Design the long edge member of a small robot's box chassis. One piece serves at all four edges; we need 4,000 a year.

It spans 140 mm between two 10 mm corner cubes. Each cube enters it by a peg 8 mm long, tapering from 5.9 to 5.6 mm, with an M3 cross thread 5 mm from the cube's face. The vertical M3 countersunk screw must end flush.

Positions from mid-length (motor plates and floor at the lower two edges, hoop feet and deck at the upper two):
- Motor plates, on the inner side at +35, +45, -45 and -55: spigots 6.1 mm across and 1.3 long, with M3 screws right through.
- Hoop feet, from the outer side at +45 and -55: a 6.1 mm collar, a 4.1 mm shank, and a 6 mm washer on the inner side. Collar and washer seat 7 mm apart.
- Floor studs, inner side at -25, -5 and +15: 4 mm across, 3.5 long.
- Deck screws, M3 vertical, at -25 and +15.

Accessories use 4 mm pins at 10 mm pitch. Each wheel can push up with 6.6 N, up to 36.5 mm outside the centre line. Pupils rebuild the frame often, indoors.

Every listed position falls on one 10 mm grid, so I put a hole at each grid place between the end screws, twelve in each direction. The same rail then works at any edge and takes accessories along its whole length.

It is a 10 x 10 mm ABS moulding, parted at mid-height, with 0.6 degrees of draft on the flanks. The vertical holes are 4.6 mm at their narrowest and open both ways. The side holes are 4.2 mm, with a 6.2 mm counterbore 1.5 mm deep on each side. That centres the 6.1 mm spigots and collars with 0.1 mm of play and leaves the 7 mm between seats that the feet need. Slides form these holes and the end sockets.

Each socket tapers from 6.05 to 5.85 mm and is 8.2 mm deep, so the cube's face meets the rail before the peg bottoms. A 1 mm slit, 7.5 mm long, splits the end across the screw. The screw threads into the peg, so tightening it clamps the half under its head against the peg; the other half has only a clearance hole and is not pulled in.

The part in build123d (millimetres):

```python
"""Rail."""

from functools import cache
from math import radians, tan
from build123d import *

GRID = 10
HALF = GRID / 2
DRAFT = 1
BEAM_DRAFT, BEAM_EDGE = 0.6, 0.8
RAIL = 140
FACE_HOLE, FACE_MOUTH = 4.6, 5.8
SIDE_HOLE, SIDE_MOUTH, SIDE_MOUTH_DEPTH = 4.2, 6.2, 1.5
SOCKET_MOUTH, SOCKET_END, SOCKET_DEPTH, SOCKET_LEAD = 6.05, 5.85, 8.2, 0.4
SLIT, SLIT_LENGTH = 1, 7.5
MARK, MARK_DEPTH, MARK_AT = 2.4, 0.3, 10.3
M3_CLEAR = 3.4
M3_SINK = 6.8
HANG = (Align.CENTER, Align.CENTER, Align.MAX)


def lean(depth, angle=DRAFT):
    return depth * tan(radians(angle))


def steps(length):
    """Grid places along a length, from end to end."""
    return [GRID * (k + 0.5) - length / 2 for k in range(round(length / GRID))]


def turned(points):
    """A solid of revolution about z through (radius, z) points."""
    with BuildPart() as solid:
        with BuildSketch(Plane.XZ):
            Polygon(*points, align=None)
        revolve(axis=Axis.Z)
    return solid.part


def beam_section():
    inset = HALF - lean(HALF, BEAM_DRAFT)
    with BuildSketch() as section:
        Polygon((HALF, 0), (inset, HALF), (-inset, HALF), (-HALF, 0), (-inset, -HALF), (inset, -HALF), align=None)
        fillet([v for v in section.vertices() if abs(v.Y) > 1], BEAM_EDGE)
    return section.sketch


@cache
def end_socket():
    """The room for a peg with the two clamping slits: mouth at the origin, running along +x."""
    bore = turned([(0, 0), (SOCKET_MOUTH / 2 + SOCKET_LEAD, 0), (SOCKET_MOUTH / 2, SOCKET_LEAD), (SOCKET_END / 2, SOCKET_DEPTH), (0, SOCKET_DEPTH)])
    with BuildPart() as room:
        with Locations(Plane.YZ):
            add(bore)
        Box(SLIT_LENGTH, GRID + 4, SLIT, align=(Align.MIN, Align.CENTER, Align.CENTER))
    return room.part


@cache
def screw_seat():
    sink = (M3_SINK - M3_CLEAR) / 2
    return turned([(0, -HALF), (M3_CLEAR / 2, -HALF), (M3_CLEAR / 2, HALF - sink), (M3_SINK / 2, HALF), (0, HALF)])


def sunk_hole(d, mouth, half):
    """A hole along z, narrowest in the middle, with a countersink at each end."""
    wide = d / 2 + lean(half, BEAM_DRAFT)
    neck = half - (mouth / 2 - wide)
    return turned([(0, -half), (mouth / 2, -half), (wide, -neck), (d / 2, 0), (wide, neck), (mouth / 2, half), (0, half)])


def side_hole():
    """Half of a counterbored hole along z, from a beam's middle out through its side."""
    floor = HALF - SIDE_MOUTH_DEPTH
    return turned([(0, 0), (SIDE_HOLE / 2, 0), (SIDE_HOLE / 2 + lean(floor, BEAM_DRAFT), floor), (SIDE_MOUTH / 2, floor), (SIDE_MOUTH / 2, HALF + 1), (0, HALF + 1)])


def beam_ends(length):
    return [Pos(-length / 2, 0, 0), Pos(length / 2, 0, 0) * Rot(0, 0, 180)]


def beam_sides(length, side):
    return [Pos(x, 0, 0) * Rot(-90 * side, 0, 0) for x in steps(length)[1:-1]]


@cache
def beam(length):
    """A beam along x; the heads of its two end screws lie in the +z face."""
    section, socket, seat = beam_section(), end_socket(), screw_seat()
    through, across = sunk_hole(FACE_HOLE, FACE_MOUTH, HALF), side_hole()
    with BuildPart() as part:
        with BuildSketch(Plane.YZ):
            add(section)
        extrude(amount=length / 2, both=True)
        with Locations(*[(x, 0, 0) for x in steps(length)[1:-1]]):
            add(through, mode=Mode.SUBTRACT)
        for side in (1, -1):
            with Locations(*beam_sides(length, side)):
                add(across, mode=Mode.SUBTRACT)
        with Locations(*beam_ends(length)):
            add(socket, mode=Mode.SUBTRACT)
            with Locations((HALF, 0, 0)):
                add(seat, mode=Mode.SUBTRACT)
            with Locations((MARK_AT, MARK, HALF)):
                Cylinder(MARK / 2, MARK_DEPTH, align=HANG, mode=Mode.SUBTRACT)
    return part.part


result = beam(RAIL)
```
